The operator steers a hanging 300 kg sheet by hand. We need the grip that goes round the control box, usable from the front and from both sides.

Work in the plane of the control panel, from its centre: x across, y up. The panel is 400 mm wide and reaches down to y = -150. The box behind it has side walls at x = ±190 and a lower wall at y = -135. Support plates come from the lower wall at x = ±62 and from the side walls at y = 85, and are cut to meet the grip.

A gloved hand needs 35 mm clear behind the front bar. Stay within x = ±275 and y = -240. Someone may push down on it anywhere with 400 N. Open ends will be plugged.

Front and both sides in one piece means a U round the panel. It is bent from a single 30 × 2 mm S235 tube, a comfortable grip, and powder-coated after welding. Two bends in one plane, both of 60 mm radius, need one tool and about 1,040 mm of tube.

The front bar's axis lies at y = -200, so 200 - 15 - 150 = 35 mm stay clear to the panel and 50 to the box. The legs are at x = ±230, 25 mm clear of the box's walls but only 15 mm from the panel's edges, so a gloved hand can push there but not close round them. They run up to y = 116, past the side supports at 85, and end open for plugs.

The corners are the worst place for a push. If the nearest lower support took all 400 N at a distance of 178 mm, the tube would see 71 Nm on 1.16 cm³, or about 62 MPa. That is far below yield.

The part in FreeCAD (millimetres):

```python
"""Handle."""

import math

import FreeCAD as App
import Part
from FreeCAD import Vector

HANDLE_D, HANDLE_WALL, HANDLE_X, HANDLE_TIP, HANDLE_FOOT, HANDLE_R = 30, 2, 230, 116, -200, 60

bend_x = HANDLE_X - HANDLE_R
bend_y = HANDLE_FOOT + HANDLE_R
mid = HANDLE_R * math.sqrt(0.5)

way = Part.Wire([
    Part.LineSegment(Vector(-HANDLE_X, HANDLE_TIP, 0), Vector(-HANDLE_X, bend_y, 0)).toShape(),
    Part.Arc(
        Vector(-HANDLE_X, bend_y, 0),
        Vector(-bend_x - mid, bend_y - mid, 0),
        Vector(-bend_x, HANDLE_FOOT, 0),
    ).toShape(),
    Part.LineSegment(Vector(-bend_x, HANDLE_FOOT, 0), Vector(bend_x, HANDLE_FOOT, 0)).toShape(),
    Part.Arc(
        Vector(bend_x, HANDLE_FOOT, 0),
        Vector(bend_x + mid, bend_y - mid, 0),
        Vector(HANDLE_X, bend_y, 0),
    ).toShape(),
    Part.LineSegment(Vector(HANDLE_X, bend_y, 0), Vector(HANDLE_X, HANDLE_TIP, 0)).toShape(),
])


def rod(radius):
    start = Vector(-HANDLE_X, HANDLE_TIP, 0)
    profile = Part.Wire([Part.makeCircle(radius, start, Vector(0, -1, 0))])
    return way.makePipeShell([profile], True, False)


handle = rod(HANDLE_D / 2).cut(rod(HANDLE_D / 2 - HANDLE_WALL))

result = handle
Part.show(result)
```
